- Base and connector panels of a motor controller's housing.
- Datum: on the face of an aluminium upright, the heat sink, at mid-length and 76 mm above its foot; x along, y up, z outward.
- M3 threads in the upright: (±35, ±32) for the circuit board, (−25, 0) and (21, 0) for the motor driver.
- A brake resistor, 16 × 21 mm, must touch the upright itself. Its screw is at (−38.5, −17), its leads point to +y.
- Battery leads enter at (33, −10).
- A U-shaped cover, 120 mm long and 77 mm wide inside, closes it 64.5 mm out. It needs M3 threads at (±49.5, ±24).
- A stop button's 18 mm nut hangs behind the cover at (48, 5).
- One end takes a 16 mm button and an 8 mm socket. The other takes sockets of 8, 12, 12 and 16 mm and an antenna.
- Dry, dusty. 200 a year.

One folded piece can be floor and both connector panels, so everything on them is wired with the cover off. It is laser-cut from 1.5 mm 5052, which bends without cracking and passes the driver's heat to the upright.

The floor is 120 × 76.6 mm, leaving 0.2 mm each side in the cover. The panels stand 64.5 mm high, to the cover's inner face. An 18 mm lip is turned inward on each, with 4.2 mm holes for M3 clinch nuts. The lips are only 72 mm long, to stay clear of the cover's bends. One has a 24 mm notch for the stop button's nut. The notch runs through the bend and ends 4.5 mm below the cover, so by itself it would leave a 24 × 4.5 mm opening in that panel, which lets dust in. A piece of soft self-adhesive foam, 24 × 12 mm and 3 mm thick, closes it. It is stuck inside the panel, on the 7.5 mm below the notch, and reaches up to the cover; the nut presses into it. The cuts at the lips' ends run as deep, and leave a 2.5 × 4.5 mm opening at each of the panels' four upper corners. The cover's designer is asked to fill each with a piece of the same foam, 5 mm wide and 10 mm long, stuck to the cover's side, right up in the bend. The program draws the folded sheet alone, without the foam.

An 18 × 30 mm window in the floor lets the resistor lie directly on the upright and leaves room for its leads. The other floor holes are 3.4 mm for screws and 8 mm for a grommet. Small and large sockets are spread over the panel so that plugs can be gripped. One end also has a 4 mm vent.

CAD program (CadQuery, mm):

```python
"""Controller tray."""

import cadquery as cq

BOX_L = 120
BOX_H = 80
BOX_W = 66
BOX_T = 1.5
BOX_R = 1.5
TRAY_H, LIP_L, LIP_H = 76.6, 18, 72
TRAY_HOLE = 3.4
CLINCH_HOLE = 4.2
COVER_SCREWS = [(x, y) for x in (-49.5, 49.5) for y in (-24, 24)]
BOARD_HOLES = [(x, y) for x in (-35, 35) for y in (-32, 32)]
DRIVER_SCREWS = [(-25, 0), (21, 0)]
RESISTOR_AT = (-38.5, -17)
RESISTOR_HOLE_IN = 5
RESISTOR_WINDOW, RESISTOR_GAP = (18, 30), 1  # in the tray's floor, round the resistor and its leads
RESISTOR_WINDOW_AT = (RESISTOR_AT[0], RESISTOR_AT[1] - RESISTOR_HOLE_IN - RESISTOR_GAP + RESISTOR_WINDOW[1] / 2)
FLOOR_SCREWS = [*BOARD_HOLES, *DRIVER_SCREWS]
STOP_AT = (48, 5)
STOP_NOTCH = 24
LEAD_AT = (33, -10)
GROMMET_HOLE = 8
FRONT_PANEL = {"power": (-2, 32, 16.2), "near": (10, 11, 8.2), "vent": (29, 20, 4)}  # up from the middle, out from the upright, hole
REAR_PANEL = {"motor": (-19, 16, 12.2), "encoder": (-19, 44, 16.2), "pedal": (5, 16, 12.2), "far": (27, 20, 8.2), "antenna": (27, 49, 6.5)}


def slab(xs, ys, zs):
    size = [abs(b - a) for a, b in (xs, ys, zs)]
    return cq.Workplane("XY").box(*size, centered=False).translate((min(xs), min(ys), min(zs)))


x, top, t, r = BOX_L / 2, BOX_W - BOX_T, BOX_T, BOX_R
ends = (-TRAY_H / 2, TRAY_H / 2)
tray = (
    slab((-x, x), ends, (0, top)).edges("|Y").fillet(r + t)
    .cut(slab((t - x, x - t), ends, (t, top - t)).edges("|Y").fillet(r))
    .cut(slab((LIP_L - x, x - LIP_L), ends, (top - 2 * t, top)))
)
for s in (-1, 1):  # the lips stay clear of the cover's bends
    tray = tray.cut(slab((-x, x), (s * LIP_H / 2, s * BOX_H), (top - r - 2 * t, top)))
# room for the stop button's nut; foam stuck inside the panel closes it against dust
tray = tray.cut(
    slab((x - LIP_L, x), (STOP_AT[1] - STOP_NOTCH / 2, STOP_AT[1] + STOP_NOTCH / 2), (top - r - 2 * t, top))
)

floor = cq.Workplane("XY")
tray = (
    tray
    .cut(floor.pushPoints(FLOOR_SCREWS).circle(TRAY_HOLE / 2).extrude(t))
    .cut(floor.center(*RESISTOR_WINDOW_AT).rect(*RESISTOR_WINDOW).extrude(t).edges("|Z").fillet(RESISTOR_GAP))
    .cut(floor.pushPoints([LEAD_AT]).circle(GROMMET_HOLE / 2).extrude(t))
    .cut(floor.workplane(offset=top).pushPoints(COVER_SCREWS).circle(CLINCH_HOLE / 2).extrude(-t))
)
for s, panel in ((-1, FRONT_PANEL), (1, REAR_PANEL)):
    for y, z, d in panel.values():
        tray = tray.cut(cq.Workplane("YZ", origin=(s * x, y, z)).circle(d / 2).extrude(-s * t))

result = tray
```
